On a laboratory bench a labware holder of about 0.6 kg stands on a single round post, 14 mm across with an M6 thread in its lower end, and this piece fixes that post upright to the bench. The bench offers two M6 threads, 8 mm deep, at x = y = 19 mm and x = y = -19 mm from the post's axis. Someone may brush against the holder with 20 N at a height of 300 mm, broth gets spilt around it, and 80 are needed a year.

A 20 N push at 300 mm makes 6 N m, and the foot must pass that from a slim post to two screws. The weak direction is square to a side of the plate. There the plate tips over an edge, and a 56 mm square gives a lever of only 28 mm from the middle between the screws, so together they must clamp with some 215 N, which is little for two M6.

The post is held by one M6 countersunk screw from below, sunk so that the foot lies flat on the bench. Over the post's 7 mm radius it pulls about 860 N, well within an M6.

The plate is 10 mm thick. The two bench screws sit in counterbores 6 mm deep, so their heads don't stand out to catch a sleeve, and 4 mm of metal stays under them. Milling from two sides makes all of this in 6061, and paint protects it from spills.

The part in build123d (millimetres):

```python
"""Stand foot."""

from dataclasses import dataclass
from math import radians, tan
from build123d import *

CLEARANCE = {2.5: 2.9, 3: 3.4, 4: 4.5, 5: 5.5, 6: 6.6, 8: 9, 12: 13.5}  # ISO 273, medium
COUNTERBORE = {2.5: 5, 3: 6, 4: 8, 5: 10, 6: 11, 8: 15, 12: 20}
SUNK_HEAD = 2.24  # ISO 10642: head over thread diameter
STAND_FOOT = (56, 56, 10)
STAND_SCREWS = 19
FLIP = Rot(180, 0, 0)
BOTH = (-1, 1)


@dataclass
class Holes:
    """Equal holes; each place lies on the face, with z pointing out of it."""
    places: list
    d: float
    depth: float
    kind: str = "drill"  # drill, tap or ream
    blind: bool = False
    bore: tuple = ()  # counterbore: diameter and depth
    sink: float = 0  # countersink: diameter at the face
    low: float = 0  # how far under the face the screw bears
    above: float = 0  # metal that stands over the face
    pitch: float = 0
    point: float = 140  # angle of the drill

    @property
    def pilot(self):
        return {"drill": self.d, "tap": round(round((self.d - self.pitch) * 20) / 20, 2), "ream": round(self.d - 0.2, 2)}[self.kind]

    @property
    def pilot_depth(self):
        return self.depth + self.blind * {"drill": 0, "tap": 2 * self.pitch, "ream": 0.5}[self.kind]

    def seats(self):
        return [at * Pos(0, 0, -self.low) for at in self.places]

    def threads(self):
        return [{"male": False, "d": self.d, "pitch": self.pitch, "from": list(at.position), "to": list((at * Pos(0, 0, -self.depth)).position)}
                for at in self.places]


def counterbored(m, depth, sunk, places, above=0):
    return Holes(places, CLEARANCE[m], depth, bore=(COUNTERBORE[m], sunk), low=sunk, above=above)


def countersunk(m, depth, places, low=0.1):
    return Holes(places, CLEARANCE[m], depth, sink=SUNK_HEAD * m + 2 * low, low=low)


def drill(*sets):
    """Cuts the holes in the part that is being built."""
    for holes in sets:
        r, pilot, start = holes.d / 2, holes.pilot / 2, holes.above + 0.3
        if holes.bore:
            mouth = [(holes.bore[0] / 2, start), (holes.bore[0] / 2, -holes.bore[1]), (r, -holes.bore[1])]
        else:
            mouth = [(holes.sink / 2 + start, start), (r, r - holes.sink / 2)] if holes.sink else [(r, start)]
        if holes.blind:
            end = [(r, -holes.depth), *([(pilot, -holes.depth), (pilot, -holes.pilot_depth)] if holes.kind != "drill" else []),
                   (0, -holes.pilot_depth - pilot / tan(radians(holes.point / 2)))]
        else:
            end = [(r, -holes.depth - 0.3), (0, -holes.depth - 0.3)]
        cutter = Solid.revolve(Face(Wire.make_polygon([(x, 0, z) for x, z in [(0, start), *mouth, *end]])), 360, Axis.Z)
        add([at * cutter for at in holes.places], mode=Mode.SUBTRACT)


def plate(size, corner, *holes):
    with BuildPart() as piece:
        with BuildSketch():
            RectangleRounded(size[0], size[1], corner)
        extrude(amount=size[2])
        drill(*holes)
    return piece.part


def stand_foot_holes():
    t = STAND_FOOT[2]
    return counterbored(6, t, 6, [Pos(s * STAND_SCREWS, s * STAND_SCREWS, t) for s in BOTH]), countersunk(6, t, [FLIP])


result = plate(STAND_FOOT, 3, *stand_foot_holes())
```
